- Holds a small circuit board inside a camera housing, and keeps the housing's plastic shell from being pulled off.
- Datum: z = 0 on the casting's top face; x and y from the tool axis.
- Casting: M3 threads at (65, ±21.5) and (90, ±21.5).
- Board: 34 × 34 mm, x from 62 to 96, on M3 spacers at (92, ±13) and (66, 13). A plug enters from below at (80, 6).
- Shell: three M3 screws come in along +x through a wall whose inner face is at x = 51.5, at z = 9, y = −8, 0 and 8.
- A camera bridge stands on two legs: x from 68.5 to 86.5, |y| from 18.5 to 27.
- The shell sits on a spigot that takes side knocks; allow a 50 N pull along z.
- Dry inside; 1,000 a year.

Two faces at right angles, one for the casting and board and one for the shell, make this a bent sheet. I choose 3 mm 5052-H32 because it bends over a 3 mm radius without cracking, and 3 mm holds a tapped M3 thread for the light load here.

The pull acts 12 mm from the nearest casting screws. On the 26 mm wide tab that gives 6 × 50 × 12 / (26 × 3²) = 15 MPa.

The flat part is 52 mm wide. Notches 19 mm long clear the bridge's legs by 0.5 mm, so the bridge stands on the casting and not on sheet. A 16 × 20 mm window lets the plug reach the board's underside.

The tab's holes begin only 1.5 mm above the bend, where cut holes would be drawn oval. All screw holes are therefore drilled, and the threads tapped, in a jig after bending.

The model, in CadQuery:

```python
"""Extender bracket. The casting's top face, the brief's z = 0, lies at z = 44 here."""

import math
import cadquery as cq

CLEAR = {2: 2.4, 2.5: 2.9, 3: 3.4, 4: 4.5, 5: 5.5, 6: 6.6, 8: 9, 10: 11}
POD_SEAM = 39.5
MOUNT = (77.5, 18, 54, 8.5, 4)  # the camera's bridge, which stands on the casting: middle, long, wide, leg, table
BRACKET = 3
BRACKET_LEVEL = POD_SEAM + 4.5
BRACKET_SCREWS = ((65, 21.5), (65, -21.5), (90, 21.5), (90, -21.5))
TAB = (51.5, 53, 8)  # outer face, screw level, screw pitch
EXTENDER_SCREWS = ((92, 13), (92, -13), (66, 13))
TAB_POINTS = [(-TAB[2], 0), (0, 0), (TAB[2], 0)]
BRACKET_BEND = 3
BRACKET_SIZE = (96, 26, 13, 6)  # far edge, half width, the tab's half width, its reach past the screws
BRACKET_WINDOW = (77, 16, 20)


def bracket_outline(start):
    far, wide, tab, _ = BRACKET_SIZE
    root = TAB[0] + BRACKET + BRACKET_BEND + 2
    x0, x1, waist = MOUNT[0] - MOUNT[1] / 2 - 0.5, MOUNT[0] + MOUNT[1] / 2 + 0.5, MOUNT[2] / 2 - MOUNT[3] - 0.5  # notches for the camera mount's legs
    half = [
        (start, tab), (root, tab), (root, wide - 6), (root + 6, wide),
        (x0, wide), (x0, waist), (x1, waist), (x1, wide),
        (far - 4, wide), (far, wide - 4),
    ]
    return [(x, -y) for x, y in half] + half[::-1]


r, (x, long, wide) = BRACKET + BRACKET_BEND, BRACKET_WINDOW
bend_x, bend_z = TAB[0] + r, BRACKET_LEVEL + r
tab_top = TAB[1] + BRACKET_SIZE[3]
diagonal = math.sqrt(0.5)

plate = (
    cq.Workplane("XY", origin=(0, 0, BRACKET_LEVEL))
    .polyline(bracket_outline(bend_x))
    .close()
    .extrude(BRACKET)
)

tab = (
    cq.Workplane("XZ")
    .moveTo(bend_x, BRACKET_LEVEL)
    .threePointArc((bend_x - r * diagonal, bend_z - r * diagonal), (TAB[0], bend_z))
    .lineTo(TAB[0], tab_top)
    .lineTo(TAB[0] + BRACKET, tab_top)
    .lineTo(TAB[0] + BRACKET, bend_z)
    .threePointArc(
        (bend_x - BRACKET_BEND * diagonal, bend_z - BRACKET_BEND * diagonal),
        (bend_x, BRACKET_LEVEL + BRACKET),
    )
    .close()
    .extrude(BRACKET_SIZE[2], both=True)
)

window = (
    cq.Workplane("XY", origin=(x, 0, BRACKET_LEVEL))
    .rect(long, wide)
    .extrude(BRACKET)
    .edges("|Z")
    .fillet(3)
)

top = cq.Workplane("XY", origin=(0, 0, BRACKET_LEVEL + BRACKET))
tab_face = cq.Workplane(cq.Plane((TAB[0], 0, TAB[1]), (0, 1, 0), (-1, 0, 0)))

bracket = (
    plate.union(tab)
    .cut(window)
    .copyWorkplane(top)
    .pushPoints(BRACKET_SCREWS)
    .hole(CLEAR[3], BRACKET)
    .copyWorkplane(top)
    .pushPoints(EXTENDER_SCREWS)
    .hole(3, BRACKET)
    .copyWorkplane(tab_face)
    .pushPoints(TAB_POINTS)
    .hole(3, BRACKET)
)

result = bracket
```
